A drone's motor controller rides under its motor, in the lower half of a two-part housing at the end of the arm. Design that half.

Origin on the motor axis at the arm's centreline; x points outward, depth downward.
- Arm: 30 mm tube along x, ending at x = -42, with a 3.5 mm hole in its underside at x = -66.
- Upper half: rim 0.3 mm above the origin. Half widths are 18 mm from x = -87 to -53, 36 mm at 0 and 2 mm at 47. Thread-forming 2.5 mm screws reach 7 mm deep at x = -80.5 and -50, y = ±20.7.
- Motor plate: rests at depth 0. M2.5 screws come through it at (31.5, ±15.5) and (-23, ±25.5), 7 mm deep, and must survive repeated opening.
- Controller: 34 x 30 x 8 mm on a 2 mm pad, centred at x = -8. It needs cooling air, and 8 mm above it for wires.
- Loads: 36.5 N upward, 0.82 N m about the motor axis.
- 2,000 a year.

The controller sets the depth. Pad and controller take 10 mm and the wires at least 8, so the inner floor lies 19.8 mm down, which leaves 9.8 mm above the controller. The floor is flat for the pad and 2.2 mm thick, like the walls of the head.

It is injection moulded in PA6-GF30. The plate's screws come out whenever a motor is changed, so their four bosses are cored for heat-set inserts, 3.5 mm across and 5 mm long. The cores go 10.5 and 13.5 mm deep, well past the screws' ends. They are 3.2 mm across at the mouth and 3.1 mm at the insert's foot, which gives the knurls 0.3 to 0.4 mm to bite. Cores as wide as the insert at the mouth would leave them less than 0.1 mm, and the inserts would turn or pull out. A 1.6 mm rib ties each boss to the wall. The four ears beside the tube have plain tapered pilots of about 2 mm for the thread-forming screws. These come out too when the housing is opened, so they must be started by hand in their old threads.

A half-round seat takes the tube, and a peg in its hole stops it turning. Three slots, 9 x 2.4 mm, pierce the shell ahead of the controller for air.

The part in CadQuery (millimetres):

```python
"""Pod bottom, built dome up: z is the depth below the arm's centreline."""

import math
import cadquery as cq

DRAFT = 1
TUBE_D = 30
TUBE_END = -42
PEG_X = -66
PEG_D = 3.2
PEG_H = 2.2
POD_ROWS = [  # x, half width, depth, its fullness
    (-87, 18, 18, 2),
    (-53, 18, 18, 2),
    (-44, 20.5, 18.5, 2.1),
    (-36, 25.5, 21, 2.2),
    (-26, 31.5, 24, 2.4),
    (-14, 35.3, 26, 2.4),
    (0, 36, 26.5, 2.4),
    (14, 34, 25, 2.4),
    (26, 28.5, 21, 2.4),
    (36, 20.5, 15, 2.3),
    (43, 12, 9, 2.2),
    (46, 6, 4.4, 2.1),
    (47, 2, 1.5, 2),
]
POD_WALL, POD_FLOOR, POD_ROOM = 2.2, 22, (-46, 43)
COLLAR_D, COLLAR_X = 37.6, (-88, -85)
EAR_X, EAR_Y, EAR_D, EAR_H = (-80.5, -50), 20.7, 7, 7
POD_SCREWS = [(31.5, 15.5), (-23, 25.5)]
SCREW_PILOT = 2
SHELL_CORE_D = 3.2  # at the mouth, for heat-set inserts 3.5 mm across
INSERT_BOSS_D, BOSS_RIB = 7, 1.6
BOSS_CORES = (10.5, 13.5)  # depth of the holes in the front and rear bosses
VENT_X, VENT_L, VENT_W, VENT_PITCH = 28, 9, 2.4, 5.5


def tan(degrees):
    return math.tan(math.radians(degrees))


def both_sides(points):
    return [(x, side * y) for x, y in points for side in (1, -1)]


def running(steps):
    """The distance from the start to each end of the steps."""
    run = [0]
    for step in steps:
        run.append(run[-1] + step)
    return run


def step_at(run, s):
    """The number of the step that holds the distance s."""
    return min(sum(r <= s for r in run), len(run) - 1) - 1


def evenly(rows, count):
    """Rows at even steps, on curves that pass through the given ones and never overshoot them."""
    steps = [math.hypot(b[0] - a[0], max(abs(b[1] - a[1]), abs(b[2] - a[2]))) for a, b in zip(rows, rows[1:])]
    rates = [[(v - u) / h for u, v in zip(a, b)] for a, b, h in zip(rows, rows[1:], steps)]
    slopes = [rates[0], *([2 * p * q / (p + q) if p * q > 0 else 0 for p, q in zip(a, b)] for a, b in zip(rates, rates[1:])), rates[-1]]
    run, out = running(steps), []
    for i in range(count):
        s = run[-1] * i / (count - 1)
        k = step_at(run, s)
        t, h = (s - run[k]) / steps[k], steps[k]
        out.append([(1 + 2 * t) * (1 - t) ** 2 * a + t * (1 - t) ** 2 * h * p + t * t * (3 - 2 * t) * b + t * t * (t - 1) * h * q
                    for a, b, p, q in zip(rows[k], rows[k + 1], slopes[k], slopes[k + 1])])
    return out


def pin(d, z0, z1, draft=DRAFT):
    """A drafted round that is d across at z0 and narrows toward z1."""
    height = abs(z1 - z0)
    way = cq.Vector(0, 0, math.copysign(1, z1 - z0))
    return cq.Workplane(obj=cq.Solid.makeCone(d / 2, d / 2 - height * tan(draft), height, cq.Vector(0, 0, z0), way))


def above(z):
    """All the space over the pod from z up."""
    return cq.Workplane("XY", origin=(0, 0, z)).box(200, 200, 20, centered=(True, True, False))


EARS = both_sides([(x, EAR_Y) for x in EAR_X])


def arch(x, half, high, fullness, base, lean):
    """A section across the pod: a superellipse that leans in from the parting by its draft."""
    turns = [k * math.pi / 400 for k in range(401)]
    rise = [abs(math.sin(t)) ** (2 / fullness) if 0 < k < 400 else 0 for k, t in enumerate(turns)]
    fine = [cq.Vector(x, (half - lean * high * r) * math.copysign(abs(math.cos(t)) ** (2 / fullness), math.cos(t)), base + (high - base) * r) for t, r in zip(turns, rise)]
    run = running((b - a).Length for a, b in zip(fine, fine[1:]))
    points = [fine[0]]
    for k in range(1, 12):
        s = run[-1] * k / 12
        i = step_at(run, s)
        points.append(fine[i] + (fine[i + 1] - fine[i]) * ((s - run[i]) / (run[i + 1] - run[i])))
    points.append(fine[-1])
    ways = [cq.Vector(0, -lean, up).normalized() * (run[-1] / 12) for up in (1, -1)]
    curve = cq.Edge.makeSpline(points, tangents=ways, parameters=list(range(13)), scale=False)
    return cq.Wire.assembleEdges([curve, cq.Edge.makeLine(fine[-1], fine[0])])


def pod_loft(wall):
    rows = evenly(POD_ROWS, 32)
    sections = []
    for before, (x, half, high, fullness), after in zip([rows[0], *rows], rows, [*rows[1:], rows[-1]]):
        wide, tall = (math.hypot(1, (after[i] - before[i]) / (after[0] - before[0])) for i in (1, 2))
        if not wall or POD_ROOM[0] <= x <= POD_ROOM[1]:
            sections.append(arch(x, half - wall * wide, high - wall * tall, fullness, -0.5 * bool(wall), tan(1.5) * min(wide, 4)))
    return cq.Workplane(obj=cq.Solid.makeLoft(sections))


def pod_outside():
    """A shell as a solid: head, sleeve, collar and ears, with the holes that are seen from outside."""
    (back, front), lean = COLLAR_X, COLLAR_D / 2 * tan(DRAFT)
    collar = (
        cq.Workplane("XY")
        .polyline([(back, 0), (front, 0), (front - lean, COLLAR_D / 2), (back + lean, COLLAR_D / 2)])
        .close()
        .revolve(180, (0, 0, 0), (1, 0, 0))
    )
    ears = (
        cq.Workplane("XY")
        .pushPoints([(x, 0) for x in EAR_X])
        .slot2D(2 * EAR_Y + EAR_D, EAR_D, 90)
        .extrude(EAR_H, taper=DRAFT)
    )
    outside = pod_loft(0).union(collar).union(ears).cut(above(POD_FLOOR))
    for x, y in EARS:
        outside = outside.cut(pin(SCREW_PILOT - 0.05, EAR_H + 1, -1, -0.5).translate((x, y, 0)))
    vents = (  # cooling slots
        cq.Workplane("XY", origin=(VENT_X, 0, POD_FLOOR + 1))
        .rarray(1, VENT_PITCH, 1, 3)
        .slot2D(VENT_L, VENT_W)
        .extrude(-15, taper=DRAFT)
    )
    return outside.cut(vents)


def pod_inside():
    """The room in a shell: the hollow head and the tube's seat, less bosses and peg."""
    tube = (
        cq.Workplane("YZ", origin=(COLLAR_X[0] - 4, 0, 0))
        .circle(TUBE_D / 2)
        .extrude(TUBE_END + 2 - COLLAR_X[0] + 4)
    )
    peg = pin(PEG_D + 0.03, TUBE_D / 2 + 0.5, TUBE_D / 2 - PEG_H, 2).translate((PEG_X, 0, 0))
    inside = pod_loft(POD_WALL).cut(above(POD_FLOOR - POD_WALL)).union(tube).cut(peg)
    for x, y in both_sides(POD_SCREWS):
        outward = math.degrees(math.atan2(y, x))
        boss = pin(INSERT_BOSS_D, 0, 22, -0.6).translate((x, y, 0))
        rib = (
            cq.Workplane("XY")
            .rect(12, BOSS_RIB, centered=(False, True))
            .extrude(22, taper=-0.6)
            .rotate((0, 0, 0), (0, 0, 1), outward)
            .translate((x, y, 0))
        )
        inside = inside.cut(boss).cut(rib)
    for at, depth in zip(POD_SCREWS, BOSS_CORES):
        for x, y in both_sides([at]):
            inside = inside.union(pin(SHELL_CORE_D, -0.3, depth, 0.5).translate((x, y, 0)))
    return inside


result = pod_outside().cut(pod_inside())
```
